The upper end of a 16 mm steel valve shaft turns in this bearing, a quarter turn at a time, in an aluminium body. Taking the floor of the seal's gland as zero, an 18 mm seat runs 3.8 mm down and opens into the cylinder; above zero the gland is 19.4 mm wide and 3.7 mm high up to its cover, of which the O-ring needs at least 2.6 mm. Side load is small, because the pistons drive the shaft as a couple. The bearing must stay put from −20 to +80 °C, be fitted from above and be replaceable; 6,000 a year.

Cold settles the material. An acetal bush of 18 mm shrinks about 0.06 mm more than aluminium between 20 and −20 °C, and that would use up the whole press fit. Phosphor bronze moves almost with the body, and runs well on a steel shaft.

The outside is 18.06 mm, a 0.06 mm press. Pressing it in closes the bore by about 0.05 mm, so I turn that to 16.1 mm, and the shaft ends up with 0.05 mm of play.

A collar 19.1 mm across and 1 mm thick stops the bush on the gland's floor, which sets its height without a gauge. It leaves 2.7 mm for the O-ring and gives the ring a flat side wall. The overall length is 4.8 mm, so the lower end finishes level with the cylinder's crown, where a drift from below can knock it out.

It is a plain turned part from bar, which needs no tooling at this volume.

The part in FreeCAD (millimetres):

```python
"""Upper bush. Bronze bearing of the upper journal, pressed in from above to its collar; a drift from below drives it out.

Drawn upside down: z = 0 is the collar's upper face, 1 mm above the gland's floor, and +Z points down into the seat."""

import FreeCAD as App
import Part
from FreeCAD import Vector

UPPER_D = 16
UPPER_SEAT_D = 18
UPPER_GLAND_D = 19.4
UPPER_BUSH_L, BUSH_COLLAR_T, BUSH_EDGE = 4.8, 1, 0.2
UPPER_PRESS, UPPER_PLAY = 0.06, 0.1  # the bore closes by 0.05 as it is pressed in
THRUST_PLAY = 0.3
SPIGOT_D = UPPER_GLAND_D - THRUST_PLAY

bore = (UPPER_D + UPPER_PLAY) / 2
seat = (UPPER_SEAT_D + UPPER_PRESS) / 2
collar = SPIGOT_D / 2

# Half section as (radius, height), with broken edges
points = [
    (bore + BUSH_EDGE, 0),
    (collar - BUSH_EDGE, 0),
    (collar, BUSH_EDGE),
    (collar, BUSH_COLLAR_T - BUSH_EDGE),
    (collar - BUSH_EDGE, BUSH_COLLAR_T),
    (seat, BUSH_COLLAR_T),
    (seat, UPPER_BUSH_L - BUSH_EDGE),
    (seat - BUSH_EDGE, UPPER_BUSH_L),
    (bore + BUSH_EDGE, UPPER_BUSH_L),
    (bore, UPPER_BUSH_L - BUSH_EDGE),
    (bore, BUSH_EDGE),
]
profile = Part.Face(Part.makePolygon([Vector(r, 0, z) for r, z in points + points[:1]]))
bush = profile.revolve(Vector(0, 0, 0), Vector(0, 0, 1), 360)

result = bush
Part.show(result)
```
